- Slanting member of the frame that spreads a solar wing from its narrow boom to the full width of its panels.
- It joins two upright tubes, 22 mm deep, whose facing sides are 751.5 mm apart.
- Datum: middle of the lower joint. The upper joint's middle is 725.7 mm higher, so the member runs at 46° to the uprights. Both ends are welded all round.
- Height available along the upper upright: 95 mm, between a cross-tube and the upright's bonded cable guide, less room for welds.
- Folded, the next panel's face lies 34 mm from the frame's middle plane.
- Load: its own weight at 6 g and 2.5 g; in orbit almost nothing.
- It rises from air to vacuum within minutes.
- Production: eight a year.

A tube of 40 × 22 mm with 1.4 mm walls, in 6063-T6, matches the 22 mm depth of the uprights, so the frame lies flat in a jig for welding.

The uprights are parallel, so both ends have the same mitre, 44° from square, and the two cuts are parallel. The saw is set once. Along its middle the arm measures 751.5 / sin 46° = 1,045 mm.

Cut at that angle, the 40 mm side covers 55.6 mm of the upright, which fits the 95 mm available and leaves room for the welds.

Strength doesn't set the size. The arm weighs about 0.47 kg. At 6 g that is 27 N, and bends it by about 2.6 N m, or 1.5 MPa.

The welds close both ends. A 6 mm hole through one wall, 300 mm from the lower end, lets the air out, so the flat sides and welds don't carry 1 bar in orbit.

The part in build123d (millimetres):

```python
"""Yoke arm."""

import math
from typing import NamedTuple
from build123d import *

SOUTH = (0, -1, 0)
UP = (0, 0, 1)
STANDING = (Align.CENTER, Align.CENTER, Align.MIN)
COARSE = {3: 0.5, 4: 0.7, 5: 0.8, 6: 1, 8: 1.25, 10: 1.5, 12: 1.75, 16: 2, 24: 3}  # ISO 261
DRILL_POINT = 0.3  # of its diameter, at 118 degrees


class Bore(NamedTuple):
    """A drilled, reamed or tapped hole. The depth of a blind tapped hole is that of its thread."""
    at: tuple
    along: tuple
    d: float
    depth: float
    kind: str = "drill"
    blind: bool = False


class Sawn(NamedTuple):
    """A length of stock section along z."""
    section: dict
    length: float
    bores: list = []
    mitre: float = 0


def sin(degrees):
    return math.sin(math.radians(degrees))


def cos(degrees):
    return math.cos(math.radians(degrees))


PANEL_W = 1850
HINGE_W = 64
BOOM_X = 106.5  # outer side of the boom's hinge fittings
BOOM_TUBE = {"type": "box", "w": 67, "h": 22, "wall": 1.4, "r": 1.4}
TUBE_X, TIP_X = BOOM_X - HINGE_W / 2, (PANEL_W - HINGE_W) / 2
TUBE_VENTS = [Bore((0, BOOM_TUBE["h"] / 2, 300), SOUTH, 6, BOOM_TUBE["wall"])]  # lets the air out of each tube that welds or fittings close at both ends
YOKE_TUBE = {**BOOM_TUBE, "w": 40}
YOKE_ANGLE = 46
YOKE_ARM = Sawn(YOKE_TUBE, (TIP_X - TUBE_X - BOOM_TUBE["w"]) / sin(YOKE_ANGLE), TUBE_VENTS, 90 - YOKE_ANGLE)


def drill_size(bore):
    """Diameter and depth of the drill that makes the hole, or goes before its tap."""
    if bore.kind != "tap":
        return bore.d, bore.depth
    return round(bore.d - COARSE[bore.d], 2), bore.depth + 3 * COARSE[bore.d] * bore.blind


def drill(bores):
    """Cuts the holes into the part that is open."""
    for size in dict.fromkeys(bore[2:] for bore in bores):
        bore = Bore((0, 0, 0), UP, *size)
        through = not bore.blind and bore.kind != "counterbore"
        mouths = [Plane(each.at, z_dir=each.along).location for each in bores if each[2:] == size]
        with Locations(*(at * Pos(0, 0, -1) for at in mouths)):
            Cylinder(bore.d / 2, bore.depth + 1 + through, align=STANDING, mode=Mode.SUBTRACT)
        if bore.blind and bore.kind != "ream":
            d, depth = drill_size(bore)
            with Locations(*mouths):
                Cylinder(d / 2, depth, align=STANDING, mode=Mode.SUBTRACT)
            with Locations(*(at * Pos(0, 0, depth) for at in mouths)):
                Cone(d / 2, 0, DRILL_POINT * d, align=STANDING, mode=Mode.SUBTRACT)


def section_of(section, plane=Plane.XY):
    """The cross-section of a stock bar or tube."""
    kind, d, w, h, wall, corner = (section.get(word) for word in ("type", "d", "w", "h", "wall", "r"))
    with BuildSketch(plane) as sketch:
        if d:
            Circle(d / 2)
            if wall:
                Circle(d / 2 - wall, mode=Mode.SUBTRACT)
        elif kind == "rect":
            Rectangle(w, h)
        elif kind == "box":
            RectangleRounded(w, h, corner)
            if corner > wall:
                RectangleRounded(w - 2 * wall, h - 2 * wall, corner - wall, mode=Mode.SUBTRACT)
            else:
                Rectangle(w - 2 * wall, h - 2 * wall, mode=Mode.SUBTRACT)
        elif kind == "angle":
            Polygon((0, 0), (w, 0), (w, wall), (wall, wall), (wall, h), (0, h), align=None)
        else:
            Rectangle(w, h, align=(Align.CENTER, Align.MIN))
            with Locations((0, wall)):
                Rectangle(w - 2 * wall, h, align=(Align.CENTER, Align.MIN), mode=Mode.SUBTRACT)
    return sketch.sketch


bar = YOKE_ARM

with BuildPart() as piece:
    extrude(section_of(bar.section, Plane.XY.offset(-100)), bar.length + 200)
    for z, keep in ((0, Keep.TOP), (bar.length, Keep.BOTTOM)):
        split(bisect_by=Plane((0, 0, z), z_dir=(-sin(bar.mitre), 0, cos(bar.mitre))), keep=keep)
    drill(bar.bores)

result = piece.part
```
